Coolant mist must not reach the contacts of a robot tool changer while its halves are coupled, and this seal goes round each field of contacts. It lies in a recess 33 × 38 mm with 10.5 mm corners, round an opening of 28 × 33 mm with 8 mm corners for the contact carrier, and coupling leaves it 1.35 mm of height. In most places it is pressed and released at every tool change; it must add little to the force that closes the halves, and is needed 1,600 times a year.

A soft, closed-cell foam suits a seal that is squeezed often and may push back only lightly. Solid rubber pressed as far would need much more force, and has little room to bulge in this recess.

The frame is 2 mm thick, so closing to 1.35 mm squeezes it by a third. That leaves some reserve if the faces stand slightly apart. The outline is 32.7 × 37.7 mm, 0.15 mm clear of the recess all round, so it drops in without buckling. The window matches the carrier's opening, which leaves a strip about 2.4 mm wide.

It is flat and of one thickness, so it is cut from sheet and needs no mould.

The part in FreeCAD (millimetres):

```python
"""Face seal."""

import math
import FreeCAD as App
import Part
from FreeCAD import Vector

CARRIER = (28, 33, 8)
RIM, RIM_PLAY = (33, 38, 10.5), 0.3
FACE_SEAL_T = 2


def rounded(size, inset=0):
    """A rectangle (length, width, corner radius), drawn in by inset all round."""
    x, y, r = size[0] / 2 - inset, size[1] / 2 - inset, size[2] - inset
    d = r * (1 - math.sqrt(0.5))
    edges = [
        Part.LineSegment(Vector(-x + r, -y, 0), Vector(x - r, -y, 0)),
        Part.Arc(Vector(x - r, -y, 0), Vector(x - d, -y + d, 0), Vector(x, -y + r, 0)),
        Part.LineSegment(Vector(x, -y + r, 0), Vector(x, y - r, 0)),
        Part.Arc(Vector(x, y - r, 0), Vector(x - d, y - d, 0), Vector(x - r, y, 0)),
        Part.LineSegment(Vector(x - r, y, 0), Vector(-x + r, y, 0)),
        Part.Arc(Vector(-x + r, y, 0), Vector(-x + d, y - d, 0), Vector(-x, y - r, 0)),
        Part.LineSegment(Vector(-x, y - r, 0), Vector(-x, -y + r, 0)),
        Part.Arc(Vector(-x, -y + r, 0), Vector(-x + d, -y + d, 0), Vector(-x + r, -y, 0)),
    ]
    return Part.Face(Part.Wire([e.toShape() for e in edges]))


thickness = Vector(0, 0, FACE_SEAL_T)

sheet = rounded(RIM, RIM_PLAY / 2).extrude(thickness)
window = rounded(CARRIER).extrude(thickness)

result = sheet.cut(window)
Part.show(result)
```
